The rod of a robot's balancing cylinder ends in an eye that swings on a 40 mm pin between two lugs of the link arm. The lugs are 64 mm apart. The eye is 50 mm wide and holds a sealed roller bearing, 40 × 68 × 38 mm, in its middle; the bearing's inner ring is about 49 mm across at its face.

Something has to keep the bearing centred between the lugs, one piece on each side, 3,000 pieces a year. The pull of up to 46 kN goes through the pin and the bearing, so your part sees only light side loads. It must not rub on the bearing's outer ring or on the eye, which swing against it. Press-shop dust and water are about. The pin is pushed through last, by hand.

Each side has (64 − 38) / 2 = 13 mm to fill. The spacer is 12.5 mm long, so the pair leaves 1 mm of play in all and drops in without force.

Only the bearing's inner ring may be touched. The end that faces it is therefore a nose of 48 mm, 2 mm long, which stays inside the ring's 49 mm.

Beyond the nose the spacer grows to 67 mm. This disc reaches 4 mm into the eye's 68 mm bore, with about half a millimetre all round: close enough to keep coarse dirt off the bearing's seal, yet free to let the eye swing.

The bore is 40.1 mm, an easy slide for the pin. Turned C45 suits a part that carries little load but must keep its width against the lug, and its edges are broken 0.5 mm to guide the pin.

CAD program (build123d, mm):

```python
"""Fork spacer."""

import math
from dataclasses import dataclass
from build123d import *

Z = Vector(0, 0, 1)
CUT = Mode.SUBTRACT


@dataclass
class Round:
    """A stepped round body: (diameter, where it ends) from start onward, outside and inside; its edges are chamfered."""

    start: float
    outside: list
    inside: list = ()
    edge: float = 0.5
    shallow_keys: bool = False

    @property
    def end(self):
        return self.outside[-1][1]


PIN_D = 40
EYE_BEARING = (40, 68, 38)
LUG_IN = -218
LUG_OUT = -282
KEY, KEY_LONG = 5, 14
KEY_SEAT = {5: 3, 6: 3.5}
SHALLOW_SEAT = 2.5
FORK_SPACER = Round(EYE_BEARING[2] / 2, [(48, 21), (67, (LUG_IN - LUG_OUT) / 2 - 0.5)], [(PIN_D + 0.1, (LUG_IN - LUG_OUT) / 2 - 0.5)])


def outline(corners, plane=Plane.XY):
    """A face through corners (u, v, radius); a single corner is a circle."""
    with BuildSketch() as sketch:
        if len(corners) == 1:
            with Locations(corners[0][:2]):
                Circle(corners[0][2])
        else:
            Polygon(*[c[:2] for c in corners], align=None)
            for u, v, *radius in corners:
                if radius and radius[0]:
                    fillet(sketch.vertices().sort_by_distance((u, v, 0))[0], radius[0])
    face = sketch.face()
    return plane * (face if face.normal_at().Z > 0 else -face)


def turned(profile, axis=Z, at=(0, 0, 0), mode=Mode.ADD):
    """Revolves corners (radius, place along the axis, and a corner radius if any)."""
    across = Plane(at, z_dir=axis).x_dir
    return revolve(outline(profile, Plane(at, across, across.cross(axis))), Axis(at, axis), mode=mode)


def contour(steps, start, edge, inside=False):
    """(radius, z) along one side of a Round, with its outer corners chamfered, but for those of grooves."""
    points, sign = [], -1 if inside else 1
    for k, (d, end) in enumerate(steps):
        for z, way, other in ((steps[k - 1][1] if k else start, 1, k - 1), (end, -1, k + 1)):
            proud = sign * (d - steps[other][0]) / 2 if 0 <= other < len(steps) else math.inf
            groove = 0 <= other - way < len(steps) and sign * (steps[other - way][0] - d) >= -edge
            points += [(d / 2 - sign * edge, z), (d / 2, z + way * edge)][::way] if proud > 1.1 * edge > 0 and not groove else [(d / 2, z)]
    return points


def stepped(shape, axis=Z, at=(0, 0, 0)):
    inner = contour(shape.inside, shape.start, shape.edge, True) or [(0, shape.start), (0, shape.end)]
    turned(contour(shape.outside, shape.start, shape.edge) + inner[::-1], axis, at)


def drill(*sets):
    tools = []
    for holes in sets:
        r, deep, clear = holes.d / 2, holes.depth, 2
        if holes.through:
            profile = [(r, -deep - clear), (0, -deep - clear)]
        elif holes.tap:
            core, drilled = r - holes.pitch / 2, deep + 3 * holes.pitch
            profile = [(r, -deep), (core, -deep), (core, -drilled), (0, -drilled - 0.6 * core)]
        else:
            profile = [(r, -deep), (0, -deep - 0.6 * r)]
        tool = turned([(0, 0), (r, 0), *profile], mode=Mode.PRIVATE)
        tools += [place * tool for place in holes.places()]
    add(tools, mode=CUT)


def seat_depth(wide=KEY, shallow=False):
    return SHALLOW_SEAT if shallow else KEY_SEAT[wide]


def key_shape(d, z, wide=KEY, long=KEY_LONG, mode=CUT, shallow=False):
    """A round-ended key, or its seat, on the +X side of a shaft."""
    with BuildSketch(Plane.YZ.offset(round(d) / 2 - seat_depth(wide, shallow))) as sketch:
        with Locations((0, z)):
            SlotOverall(long, wide, rotation=90)
    extrude(sketch.sketch, wide, mode=mode)


def diameter_at(shape, z):
    return next(d for d, end in shape.outside if z <= end)


shape = FORK_SPACER
keys = ()
holes = ()

with BuildPart() as piece:
    stepped(shape)
    for z in keys:
        key_shape(diameter_at(shape, z), z, shallow=shape.shallow_keys)
    if holes:
        drill(*holes)

result = piece.part
```
